This tube is the body of an outdoor linear actuator. It is 190 mm long between its end joints. Take the bore's axis as datum, y up.

A casting pilots the rear end with a 24.9 mm boss, and a cap pilots the front with a 24.8 mm spigot. Each is held by four ST2.9 tapping screws on a 31 mm circle at 48, 132, 210 and 330°, over a flat gasket.

Inside slides a plastic guide, 24.9 mm across, with four blunt 60° wedge keys at the same angles, reaching 13.8 mm radius. The tube must stop it turning: 1.1 N m, or 3.6 N m in a jam. Below it lies a switch carrier, 17.7 mm wide at y -18.95 and 22.6 at y -11, slid in from one end and kept from lifting. The middle 16 mm above it stays open for a cam.

If a limit switch fails, the tube is pulled with 2,500 N. Room outside: 33 mm wide, y -21 to +16. IP65.

Everything asked of this tube is constant along its length, so an extrusion in 6063 does it all, with only sawing, end milling and anodising to follow.

The bore is 25.2 mm, which gives the guide 0.15 mm a side. Four ribs of 2.8 mm radius hold the 2.3 mm screw ports. Each port opens into the bore through a 60° vee. The vee is the guide's keyway, and it spares the die a thin closed core. About 300° of the port still grips the screw; the lower two screws take 750 N each if a switch fails.

The channel below has 1.4 mm walls, against 1.6 round the bore, and flares with the carrier. Two ledges, 17 mm apart, pass 0.2 mm above the carrier: it can't lift, and the cam has its opening. Both ends are milled square, because the gaskets seal on them.

CAD program (CadQuery, mm):

```python
"""Outer tube."""

import math
import cadquery as cq

STROKE = 150


def polar(radius, angle, centre=(0, 0)):
    return (centre[0] + radius * math.cos(math.radians(angle)), centre[1] + radius * math.sin(math.radians(angle)))


def slope(angle):
    return math.tan(math.radians(angle))


TUBE_L = STROKE + 40
TUBE_R, TUBE_WALL, CHANNEL_WALL = 14.2, 1.6, 1.4
BORE_R = TUBE_R - TUBE_WALL
PORT_CIRCLE_R, PORT_ANGLES = 15.5, (48, 132, 210, 330)
PORTS = [polar(PORT_CIRCLE_R, a) for a in PORT_ANGLES]
RIB_R = 2.8
PORT_D, PORT_OPENING = 2.3, 60  # for ISO 7049 ST2.9 screws
CHANNEL_DEPTH, CHANNEL_W, CHANNEL_FLARE = 20.5, 20, 17
LEDGE_Y, LEDGE_GAP = -10.8, 17  # the ledges that keep the switch carrier down


def creases(reach):
    """Picks the sharp corners above and below the tube's middle, up to a distance from its axis."""
    return lambda v: abs(v.Y) > 1 and math.hypot(v.X, v.Y) < reach


def channel_corners(inset, top):
    """The switch channel's flared section, inset from the tube's outside, up to a height."""
    floor = inset - CHANNEL_DEPTH
    half = lambda y: CHANNEL_W / 2 + (y + CHANNEL_DEPTH) * slope(CHANNEL_FLARE) - inset / math.cos(math.radians(CHANNEL_FLARE))
    corners = [(-half(floor), floor), (half(floor), floor), (half(top), top), (-half(top), top)]
    return corners + corners[:1]


def tube_outline():
    return (
        cq.Sketch()
        .polygon(channel_corners(0, PORTS[-1][1]))
        .vertices("<Y")
        .fillet(1.8)
        .reset()
        .circle(TUBE_R)
        .push(PORTS)
        .circle(RIB_R)
        .reset()
        .clean()
        .vertices()
        .filter(creases(PORT_CIRCLE_R + 1.5))
        .fillet(0.6)
        .reset()
    )


def port_vee(angle):
    """The vee that opens a screw port into the bore."""
    root = BORE_R - 1
    half = (PORT_CIRCLE_R - root) * slope(PORT_OPENING / 2)
    corners = [(root, -half), (PORT_CIRCLE_R, 0), (root, half), (root, -half)]
    return [polar(math.hypot(x, y), angle + math.degrees(math.atan2(y, x))) for x, y in corners]


def tube_hollow():
    """The inside of the tube: bore, switch channel and open screw ports"""
    hollow = (
        cq.Sketch()
        .polygon(channel_corners(CHANNEL_WALL, LEDGE_Y))
        .vertices()
        .fillet(0.4)
        .reset()
        .circle(BORE_R)
        .push([(0, LEDGE_Y)])
        .rect(LEDGE_GAP, 6)
        .reset()
        .push(PORTS)
        .circle(PORT_D / 2)
        .reset()
    )
    for angle in PORT_ANGLES:
        hollow = hollow.polygon(port_vee(angle))
    return hollow.clean().vertices().filter(creases(PORT_CIRCLE_R - 1.5)).fillet(0.4).reset()


hollow = cq.Workplane("XY").placeSketch(tube_hollow()).extrude(-TUBE_L)
result = cq.Workplane("XY").placeSketch(tube_outline()).extrude(-TUBE_L).cut(hollow)
```
